Close the box over a small circuit board in a welding tractor, against flux dust and fingers. The box is 58 x 116 mm outside, with 4 mm corners and 1.5 mm walls. Its rim lies 22.4 mm above the board's upper face.

A 3 mm foam gasket will be stuck to your part and should be squeezed by 1 mm, no more, as leads pass under it. The board is 54 x 112 x 1.6 mm, with 3.2 mm holes at ±23 and ±51 mm from its middle. Under each hole stands an M3 threaded standoff, 8 mm high. Nothing else holds the board down.

Gearmotors hang 8 mm above the rim. There is no outside load. Thirty a year.

One part can close the box, hold the board and set the gasket. Four posts reach down 24.4 mm to the board: 22.4 to the rim, plus the 2 mm that the foam keeps when squeezed. Tightening the screws clamps the board and can't crush the gasket further.

The posts are 6 mm thick round 3.4 mm holes. The holes lie at least 4 mm from the board's edges, so the posts stand fully on it. The plate is 2 mm thick. M3 x 35 pan-head screws then reach 7 mm into the standoffs, and with their heads they rise 6.4 mm above the rim, under the motors' 8.

At thirty a year a mould for tall, thin posts wouldn't pay, so it is printed in PA12, which is tough and insulates. The upper edge is rounded by 1 mm.

The model, in CadQuery:

```python
"""Tray lid."""

import cadquery as cq

clearance = {3: 3.4, 4: 4.5, 5: 5.5, 6: 6.6, 8: 9}
nose_t = 3
nose_bottom = 103
board_l = 54
board_w = 112
board_t = 1.6
board_r = 2
standoff_h = 8
board_holes = [(i * 23, k * 51) for i in (-1, 1) for k in (-1, 1)]
tray_wall, tray_play, tray_h, tray_lid_t, tray_post_d = 1.5, 0.5, 29, 2, 6  # the board's box
gasket_t, gasket_squeeze = 3, 1

tray_l, tray_w = (side + 2 * (tray_play + tray_wall) for side in (board_l, board_w))
tray_r, tray_z = board_r + tray_play + tray_wall, nose_bottom + nose_t
gasket_z = tray_z + tray_h - gasket_squeeze
tray_lid_z = gasket_z + gasket_t


def make_tray_lid():
    """Its posts hold the board down, and set the gasket's squeeze"""
    posts = (
        cq.Workplane("XY")
        .pushPoints(board_holes)
        .circle(tray_post_d / 2)
        .extrude(-(tray_lid_z - nose_bottom - standoff_h - board_t))
    )
    return (
        cq.Workplane("XY")
        .box(tray_l, tray_w, tray_lid_t, centered=(True, True, False))
        .edges("|Z")
        .fillet(tray_r)
        .faces(">Z")
        .edges()
        .fillet(1)
        .union(posts)
        .faces(">Z")
        .workplane(origin=(0, 0, 0))
        .pushPoints(board_holes)
        .hole(clearance[3])
    )


result = make_tray_lid()
```
